- Rear end wall of a rotary table's steel frame. Heights from the floor, widths from the centre line, plus towards the belt, in mm.
- Between base plate (65) and top plate (902); side plates' inner faces 480 out to 377 high, bent at radius 50, then leaning to 273 out at the top.
- Bearing carrier behind it: axis 660, pilot 470 with O-ring; grease from above, 13 deep. M16 holes: 272 out, 115 above and below the axis; 90 and 272 out, 267 below. The top plate takes its upper row.
- The 466 worm wheel enters here.
- Oil chamber in front, 240 each side, above 325.
- Below it, these come out rearward: motor, 130 square, axis 191; its plate, 415 high, at +340 to +355; its 67 pulley, out to +411; a 121 pulley, axis 405, at +345 to +381; the belt guard, from 115 to 470 high, at +340 to +404. Covered afterwards; sockets at -260.
- Loads at the carrier: 15 kN up, 5450 N m.
- 12 a year.

Two things have to pass this wall: a 466 mm worm wheel above, and motor, plate, pulleys and belt guard below. It is flame-cut from S235 plate, welded in, then faced and bored in line with the front bearing. Finished thickness is 40 mm.

The bore is 470 mm, which suits the carrier's pilot and leaves the wheel 2 mm all round. A 2 mm chamfer at its rear lets the O-ring in. On the way to its seat, 28 mm deep, the ring crosses the mouth of the 5 mm grease hole, 13 mm deep. A sharp edge there could cut it in spite of the chamfer, so the mouth is rounded by 1 mm, from inside the finished bore.

The lower opening runs from -373 to +425 mm and stops at 325 mm, under the oil chamber. Only between +310 and +425 mm does it rise to 480 mm, where the motor plate, the pulleys and the belt guard pass; the guard is the tallest, with 10 mm to spare. Raised over its whole width, it would cut into both chamber and bore. As it is, 100 mm of plate remains between bore and opening.

Eight M16 threads take the carrier. They are blind, 28 mm deep, so none leaks oil. Seven M6 threads round the opening take its covers, and a 5 mm hole from the top edge feeds grease to the carrier.

The part in CadQuery (millimetres):

```python
"""Rear wall, lying on its rear face (z = 0): x is the width from the centre line, y the height from the floor, z runs forward."""

from math import cos, radians, tan
import cadquery as cq

AXIS_Z = 660
LENGTH = 525  # from the frame's front face to this wall's rear face; GREASE_X counts from the same front face, minus rearward
BASE_TOP = 65
FOOT_HALF, TOP_HALF = 505, 300
EAVE_Z = 902
LEAN = 21.5
KNEE_Z = EAVE_Z - (FOOT_HALF - TOP_HALF) / tan(radians(LEAN))
SIDE_T, SIDE_BEND, END_T = 25, 50, 40
ARCH_HALF, ARCH_TOP, ARCH_R = 373, 325, 15
HATCH_Y, HATCH_TOP = (310, 425), 480  # tall part of the rear opening
GREASE_X = -512
GREASE_D = 5
GREASE_ROUND = 1  # of the grease hole's mouth in the bore, which the carrier's O-ring crosses
REAR_LAP = 24
REAR_Y = (-ARCH_HALF - REAR_LAP, HATCH_Y[1] + REAR_LAP)
REAR_SEAM = -200
REAR_GAP = 1
MOUTH = 2
CARRIER_PILOT = 470  # lets the worm wheel through
CARRIER_BOLTS = [(a * y, b * z) for y, z in ((272, 267), (90, 267), (272, 115)) for a in (-1, 1) for b in (-1, 1)]
PITCH = {3: 0.5, 4: 0.7, 5: 0.8, 6: 1, 8: 1.25, 10: 1.5, 12: 1.75, 16: 2, 20: 2.5, 24: 3, 30: 3.5}
THREAD_L = {3: 7, 5: 11, 6: 13, 8: 17, 10: 20, 12: 24, 16: 28, 24: 38}  # usual depth of blind threads; from M12 on they take the shank of a DIN 580 eye

REAR_ROWS = (BASE_TOP - REAR_LAP / 2, ARCH_TOP + REAR_LAP / 2)
SOCKET_PLATE_BOLTS = [(y, z) for y in (REAR_Y[0] + REAR_LAP / 2, REAR_SEAM - REAR_LAP / 2) for z in REAR_ROWS]
REAR_COVER_BOLTS = [(y, z) for y in (REAR_SEAM + REAR_GAP + REAR_LAP / 2, 125, REAR_Y[1] - REAR_LAP / 2) for z in REAR_ROWS] + [(y, HATCH_TOP + REAR_LAP / 2) for y in (320, 420)]
REAR_BOLTS = REAR_COVER_BOLTS + SOCKET_PLATE_BOLTS


def slab(corners, thickness):
    """Extrudes a polygon; a third number rounds that corner."""
    body = cq.Workplane("XY").polyline([c[:2] for c in corners]).close().extrude(thickness)
    for c in corners:
        if len(c) > 2:
            corner = cq.selectors.NearestToPointSelector((c[0], c[1], thickness / 2))
            body = body.edges("|Z").edges(corner).fillet(c[2])
    return body


def drill(points, d, depth):
    return cq.Workplane("XY").pushPoints(points).circle(d / 2).extrude(depth)


def tap(points, d, depth):
    """Blind threads, drilled two pitches deeper."""
    return drill(points, d, depth).union(drill(points, round(d - PITCH[d], 1), depth + 2 * PITCH[d]))


SIDE_IN = FOOT_HALF - SIDE_T
EAVE_IN = TOP_HALF - SIDE_T / cos(radians(LEAN))
KNEE_IN = KNEE_Z - SIDE_T * tan(radians(LEAN / 2))
GABLE = [(SIDE_IN, BASE_TOP), (SIDE_IN, KNEE_IN, SIDE_BEND), (EAVE_IN, EAVE_Z), (-EAVE_IN, EAVE_Z), (-SIDE_IN, KNEE_IN, SIDE_BEND), (-SIDE_IN, BASE_TOP)]
REAR_OUTLINE = GABLE + [
    (-ARCH_HALF, BASE_TOP),
    (-ARCH_HALF, ARCH_TOP, ARCH_R),
    (HATCH_Y[0], ARCH_TOP, ARCH_R),
    (HATCH_Y[0], HATCH_TOP, ARCH_R),
    (HATCH_Y[1], HATCH_TOP, ARCH_R),
    (HATCH_Y[1], BASE_TOP),
]

piece = slab(REAR_OUTLINE, END_T).cut(drill([(0, AXIS_Z)], CARRIER_PILOT, END_T))

# A bore's chamfered mouth, which lets an O-ring in.
piece = piece.faces("<Z").edges(cq.selectors.NearestToPointSelector((0, AXIS_Z, 0))).chamfer(MOUTH)

grease = cq.Workplane("XZ", origin=(0, EAVE_Z, LENGTH + GREASE_X)).circle(GREASE_D / 2).extrude(20)

result = (
    piece
    .cut(tap([(y, AXIS_Z + z) for y, z in CARRIER_BOLTS if AXIS_Z + z < EAVE_Z], 16, THREAD_L[16]))
    .cut(tap([(y, z) for y, z in REAR_BOLTS if z > BASE_TOP], 6, THREAD_L[6]))
    .cut(grease)
    .edges(cq.selectors.NearestToPointSelector((0, AXIS_Z + CARRIER_PILOT / 2, LENGTH + GREASE_X)))
    .fillet(GREASE_ROUND)
)
```
